A toy's AAA cell lies in a bay under this door. Datum: module centre at the seam, z up, the cell along y, mm.
- Housing: top at z 15.2, where the door lies flush. The opening is 11.4 wide about x 15.3, from y 24.7 out through the near wall, which is cut down to z 14. Side pockets end at y 23.3: one reaches x 2.3 and is 12 wide, the other x 23.75 and is 7 wide; their floors lie at z 5.5 and 11.45.
- Far wall: windows 2.7 wide at x 8.55 and 22.05, z 11.45 to 13.7.
- Screw: M2 at (6.5, -13.8), head 3.8 by 1.66, seated at z 13.5. An E-clip on it must meet the door after 3.4 of rise; its top lies at z 7.1. The pocket round the screw is 6.7 across and open to the bay, with its floor at z 10.5.
- Cell: up to 10.5 across, lying on z 3.3. A contact plate stands at each end of it, 23.95 from the centre, up to z 13.5.
- Load: 30 N at any corner must leave it shut.
- Opened by a child with a screwdriver; 30,000 a year.

One screw is all the child should have to undo, so the far end hooks in and the near end is screwed down. The door is moulded in the clear ABS of its surroundings, with 0.15 mm of play round its edge.

The plate is 1.2 mm thick. Alone it would be limp over 50 mm, so two ribs along its edges bring the depth to 3.6 mm. They are arched at 5.45 mm radius to clear the cell. Ears cover the two side pockets.

Two hooks, 2.4 mm wide, reach about 1.8 mm into the windows, 37 mm from the screw. Each has a root that joins it to its rib, and its underside slopes so that the door can swing in.

The tab round the screw is 4.7 mm deep. Its underside at z 10.5 stops the E-clip after 3.4 mm, and a 1.7 mm counterbore sinks the head. The 30 N at the corners is still to be tested.

Upright, the outer sides of the ribs, the hooks with their roots and the tab would drag in the mould. So they have 1° of draft, narrowing downward, which takes 0.08 mm off each side of the tab at its foot and 0.04 mm off a rib.

CAD program (build123d, mm):

```python
"""Battery door."""

import functools
import math
from build123d import *

DRAFT = 1  # degrees, on the walls of the bay and on all that hangs from the door's plate
BOX = 52
CORNER_R = 3
WALL = 1.5
BOX_DRAFT = 1.3
UPPER_H, TOP_EDGE = 15.2, 1.1
FACET, FACET_DROP = 10, 10.7
TURRET_X, TURRET_FOOT_D, TURRET_TOP_D, TURRET_H = -8.4, 32, 27.4, 15.4
CEILING = UPPER_H - WALL
CLEAR_D = 2.3
SINK_D = 4.3
CELL_D = 10.3
BAY_X, BAY_W, BAY_L, BAY_FLOOR = 15.3, 11, 48.5, 3.3
CELL_Z = BAY_FLOOR + CELL_D / 2
BAY_MOUTH = BAY_W + 2 * (UPPER_H - BAY_FLOOR) * math.tan(math.radians(DRAFT))
BAY_END = BAY_L / 2 + 0.45  # at its mouth
SCOOP_REACH = 13
SCOOP_W = 12
SCOOP_R = 3
DOOR_T, DOOR_PLAY = 1.2, 0.15
DOOR_SCREW = (6.5, -13.8)
DOOR_TAB_D, DOOR_TAB_H, DOOR_SINK = 6.4, 4.7, 1.7
DOOR_RIB_H, DOOR_ARCH = 3.6, 5.45  # two ribs, arched over the cell
HOOK_PITCH, HOOK_W, HOOK_Y, HOOK_L, HOOK_ROOT, HOOK_POCKET = 13.5, 2.4, 23.3, 2, 3, 7
HOOK_TOP = CEILING - 0.1
UP = (Align.CENTER, Align.CENTER, Align.MIN)


def lean(height, angle=DRAFT):
    return height * math.tan(math.radians(angle))


@functools.cache
def upper_body(inset):
    """The upper housing's outside, with its two facets and its turret, or a body that lies inset within it."""
    top = BOX / 2 - lean(UPPER_H, BOX_DRAFT)
    ridge = Vector(FACET / 2 - top, top - FACET / 2, UPPER_H)
    apex = BOX / 2 - lean(UPPER_H - FACET_DROP, BOX_DRAFT) - CORNER_R * (1 - math.sqrt(0.5))
    normal = Vector(1, 1, 0).cross(ridge - Vector(-apex, apex, UPPER_H - FACET_DROP)).normalized()
    slope = (TURRET_FOOT_D - TURRET_TOP_D) / 2 / TURRET_H
    with BuildPart() as body:
        with BuildSketch():
            RectangleRounded(BOX - 2 * inset, BOX - 2 * inset, CORNER_R - inset)
        extrude(amount=UPPER_H - inset, taper=BOX_DRAFT)
        for side in (-1, 1):
            origin = ridge + normal * inset
            split(bisect_by=Plane((origin.X, side * origin.Y, origin.Z), z_dir=(normal.X, side * normal.Y, normal.Z)))
        facets = body.faces().filter_by(lambda face: 0.2 < face.normal_at().Z < 0.9)
        fillet({*body.faces().sort_by(Axis.Z)[-1].edges(), *facets.edges()}, TOP_EDGE - inset / 3)
        with Locations((TURRET_X, 0, UPPER_H - inset)):
            Cone(TURRET_FOOT_D / 2 - inset * (1 - slope), TURRET_TOP_D / 2 - inset * (1 - slope), TURRET_H, align=UP)
        fillet(body.edges().group_by(Axis.Z)[-1], TOP_EDGE - inset / 3)
    return body.part


def tab_plan(grow):
    with BuildSketch() as plan, Locations(DOOR_SCREW):
        Circle(DOOR_TAB_D / 2 + grow)
        Rectangle(BAY_X - BAY_W / 2 - DOOR_SCREW[0] + 0.6, DOOR_TAB_D + 2 * grow, align=(Align.MIN, Align.CENTER))
    return plan.sketch


def ear_plan(side, grow):
    """A pocket at the bay's far end, which an ear of the door covers: the finger scoop in front (-1), and the rear hook's (1)."""
    reach, width, radius = (SCOOP_REACH, SCOOP_W, SCOOP_R) if side < 0 else ((HOOK_PITCH + HOOK_W) / 2 + 0.5, HOOK_POCKET, 0.3)
    with BuildSketch() as plan:
        with Locations((BAY_X + side * (reach + grow) / 2, HOOK_Y - width / 2)):
            Rectangle(reach + grow, width + 2 * grow)
        fillet(plan.vertices().group_by(Axis.X)[0 if side < 0 else -1], radius + grow)
    return plan.sketch


def drafted_block(x, far_end, length, width):
    """A block as deep as the ribs: length by width under the door's plate, narrowing downward."""
    with BuildPart() as body:
        with BuildSketch(Plane.XY.offset(UPPER_H - DOOR_T)), Locations((x, far_end)):
            Rectangle(length, width, align=(Align.CENTER, Align.MAX))
        extrude(amount=DOOR_T - DOOR_RIB_H, taper=DRAFT)
    return body.part


edge, under = HOOK_Y - DOOR_PLAY, UPPER_H - DOOR_RIB_H
with BuildPart() as door:
    with BuildSketch(Plane.XY.offset(UPPER_H)):
        with Locations((BAY_X, BAY_END - DOOR_PLAY)):
            Rectangle(BAY_MOUTH - 2 * DOOR_PLAY, BOX, align=(Align.CENTER, Align.MAX))
        for side in (-1, 1):
            add(ear_plan(side, -DOOR_PLAY))
    extrude(amount=-DOOR_T)
    add(upper_body(0), mode=Mode.INTERSECT)
    add(drafted_block(BAY_X, edge, BAY_W, 2 * edge))  # ribs, once the arch is cut
    with BuildSketch(Plane.XZ), Locations((BAY_X, CELL_Z)):
        Circle(DOOR_ARCH)
    extrude(amount=BOX, both=True, mode=Mode.SUBTRACT)
    with BuildSketch(Plane.XY.offset(UPPER_H)):
        add(tab_plan(0))
    extrude(amount=-DOOR_TAB_H, taper=DRAFT)
    for side in (-1, 1):  # hooks, each on a root that joins its rib
        add(drafted_block(BAY_X + side * (HOOK_PITCH / 2 - 0.5), edge, HOOK_W + 1, HOOK_ROOT))
        with BuildPart():
            add(drafted_block(BAY_X + side * HOOK_PITCH / 2, edge + HOOK_L, HOOK_W, 2 * HOOK_L))
            with BuildSketch(Plane.YZ.offset(BAY_X + side * HOOK_PITCH / 2)):
                Polygon((edge - 1, under), (edge, under), (edge + HOOK_L, under + 0.7), (edge + HOOK_L, HOOK_TOP), (edge - 1, HOOK_TOP), align=None)
            extrude(amount=HOOK_W, both=True, mode=Mode.INTERSECT)
    with Locations((*DOOR_SCREW, UPPER_H)):
        CounterBoreHole(CLEAR_D / 2, SINK_D / 2, DOOR_SINK)

result = door.part
```
